A slide's table hangs on the M5 end of a piston rod, and this nut clamps it there.
- It seats on the floor of a round recess in the aluminium table, 21 mm across and 6 mm deep.
- The rod passes that floor through an 8 mm clearance hole and reaches 5 mm beyond it.
- Customers bolt flat tool plates over the recess, so nothing may stand out of it.
- It is tightened to 2 N m with a socket, and may be undone for service.
- The air pushes and pulls the joint with up to 141 N, many times a minute.
- Indoor workshop air.
- 15,000 a year.

The 8 mm hole rules out a standard M5 nut: at 8 mm across flats, only its corners would reach the aluminium. I make it 14 mm across flats. It then bears on a ring from 8 to 14 mm, about 104 mm². So wide a face takes up more of the torque in friction: at a coefficient of 0.15, 2 N m / (0.13 + 0.39 + 0.85 mm) leaves a preload near 1.5 kN, which presses the table with some 14 MPa.

Over its corners it measures 16.2 mm, which leaves 2.4 mm all round in the recess for a thin-walled socket. It is 5 mm thick, so it uses all the thread the rod offers and stays 1 mm below the table's face.

At this number it is cold formed from C10C wire, tapped and nickel plated. Both faces have 30° bevels and both thread mouths are countersunk, so it can go on either way round.

Nothing in its shape keeps it from working loose as the air pushes and pulls. So I have it fitted with medium thread locker, which a socket still undoes for service. It has to be a grade that cures on nickel, and fresh locker goes on each time the nut is refitted.

CAD program (build123d, mm):

```python
"""Front nut, fitted with medium thread locker."""

import math
from build123d import *

MOUTH = 0.3  # chamfer on a hole's mouth, on the radius
NOSE_M = 5
NUT_AF = 14
FRONT_NUT_T = 5
NUT_BEVEL = 30
NECK_D = 7.4
EDGE = 0.3


def half_section(points):
    """The sketch of a round piece from its (radius, height) corners."""
    with BuildSketch(Plane.XZ) as section:
        Polygon(*points, align=None)
    return section.sketch


def nut_outline(thickness, neck=0):
    """A rod nut's half section over its corners, bevelled on both faces; the neck, if it has one, comes first."""
    flat, corner, top = NUT_AF / 2, NUT_AF / math.sqrt(3), neck + thickness
    bevel = (corner - flat) * math.tan(math.radians(NUT_BEVEL))
    stem = [(NECK_D / 2 - EDGE, 0), (NECK_D / 2, EDGE), (NECK_D / 2, neck)] if neck else []
    return [*stem, (flat, neck), (corner, neck + bevel), (corner, top - bevel), (flat, top)]


thickness = FRONT_NUT_T
neck = 0
seats = False

r, top = NOSE_M / 2, neck + thickness
back = [(r, top)] if seats else [(r + MOUTH, top), (r, top - MOUTH)]
with BuildPart() as nut:
    revolve(half_section([(r, MOUTH), (r + MOUTH, 0), *nut_outline(thickness, neck), *back]), Axis.Z)
    with BuildSketch():
        RegularPolygon(NUT_AF / 2, 6, major_radius=False)
    extrude(amount=top, mode=Mode.INTERSECT)

result = nut.part
```
